Two arms hold up the bin tray of a picking robot. They reach out from a carriage that slides on the mast, with one arm on each side of it. Datum: the seat nearest the mast; y away from the mast, z up.

- Carriage: flat side face from y −10 to 48. Two seats at y 0 and 36, each an M6 thread inside an 8 mm steel sleeve that takes the shear.
- Tray: flat underside at z 9.5, out to about y 440
- Two steel cross bars, 4 mm thick and 16 wide, between the arms against the tray, at y 139 and 212
- Load on each arm: 490 N, shock included, centred at y 217
- Parked, the tray stands 49 mm above the deck
- A hand reaches in under the tray, between the arms
- 600 a year

Each arm is a cantilever, so I stand a plate on edge and make it deep at the root. It is 4 mm S355, laser-cut and flat.

The worst section is at the outer seat. There the moment is 490 N × 181 mm = 89 N m. The arm is 26.5 mm deep, but an 8 mm hole takes its share, which leaves about 360 mm³. The stress is about 245 MPa, against a yield of 355. A plate of 3 mm would reach 327, too close.

Beyond the carriage the moment falls, so the lower edge rises evenly to 13.5 mm at the tip. That saves mass and gives the hand more room. The arm ends 66 mm beyond the load's centre, which leaves room for bins that are filled unevenly. Its lowest edge is 26.5 mm under the tray, well clear of the deck.

The sleeves' holes are drilled in a jig after the cross bars are welded on. Cut earlier, they would be pulled out of line by the heat.

The model, in OpenSCAD:

```openscad
// Tray arm. Its y and z are the whole robot's: the seat nearest the mast, the brief's datum, is at y -170, z 380.

$fn = 96;

TRAY_Z = 389.5;
HEAVY = 4;
CARRIAGE_Y = [-180, -122];
TRAY_ARM_END = 113;
TRAY_ARM_Z = [363, 376];
TRAY_ARM_BOLTS = [[-170, 380], [-134, 380]];
SLEEVE = [6.5, 8, 10];  // ISO 13337 pin round each of these screws; it takes the shear, 2.9 kN at 2 g of the 12 that it bears
CORNER = 2;
eps = 0.01;

front = CARRIAGE_Y[0];
knee = CARRIAGE_Y[1];
root = TRAY_ARM_Z[0];
tip = TRAY_ARM_Z[1];
slope = atan2(tip - root, TRAY_ARM_END - knee);

// Lays a profile with y across and z up, and draws it along x.
module along(x, depth) {
    translate([x, 0, 0])
        rotate([90, 0, 90])
            linear_extrude(depth)
                children();
}

module outline() {
    hull() {
        polygon([[knee, root], [TRAY_ARM_END, TRAY_Z], [front, TRAY_Z]]);
        translate([front + CORNER, root + CORNER])
            circle(CORNER);
        // This corner's round touches the sloping underside and the upright end.
        translate([TRAY_ARM_END - CORNER, tip - CORNER * tan(slope) + CORNER / cos(slope)])
            circle(CORNER);
    }
}

difference() {
    along(0, HEAVY)
        outline();
    along(-eps, HEAVY + 2 * eps)
        for (p = TRAY_ARM_BOLTS)
            translate(p)
                circle(d = SLEEVE[1]);
}
```
